Two ball bearings carry a bicycle's crank spindle, and something has to keep their outer rings apart. That is this part's job, along with keeping water from the frame off the spindle.

Taking the midpoint between the bearings as zero, the inner rings sit against spindle shoulders at ±19 mm. The outer rings must end up the same distance apart to within a few hundredths, or the balls are loaded sideways. The outer rings are 31 mm in diameter, and their seals fill the face out to 27 mm. From ±16 to ±19 mm the part lies in the mouths of two threaded cups, 31.2 mm in bore, which should centre it. The spindle turns inside it and is 19.5 mm thick.

Tightening the cups to 45 N m squeezes it with about 6.5 kN. We build 200,000 bicycles a year, with one in each.

The length decides whether the bearings run freely, so this is a plain tube with accurate ends: 38 mm long, held to 0.02 mm. It is parted from mild steel S235 tube, faced to length and, except on the ends, painted against water from the frame.

The 31 mm outside diameter enters the 31.2 mm cup mouths, which centre it over more than 2 mm at each end. A 0.4 mm chamfer on the outer edges helps it in.

The wall is 1.5 mm. That makes the bore 28 mm, so the ends press on the outer rings and miss the 27 mm seals, and the spindle has over 4 mm of room all round. The chamfered ends have about 100 mm² of contact, so 6.5 kN gives 65 MPa, well under the steel's 235 MPa.

CAD program (OpenSCAD, mm):

```openscad
// Sleeve.

$fn = 96;

bearing_z = 19;
sleeve_d = 31;
sleeve_wall = 1.5;
sleeve_chamfer = 0.4;  // it takes the cups' clamping force past the balls
sleeve_l = 2 * bearing_z;  // as long as the spindle is over its shoulders, so that the balls aren't preloaded

module sleeve() {
    r = sleeve_d / 2;
    bore_r = r - sleeve_wall;
    h = sleeve_l / 2;

    rotate_extrude()
        polygon([
            [bore_r, -h],
            [r - sleeve_chamfer, -h],
            [r, -h + sleeve_chamfer],
            [r, h - sleeve_chamfer],
            [r - sleeve_chamfer, h],
            [bore_r, h]
        ]);
}

sleeve();
```
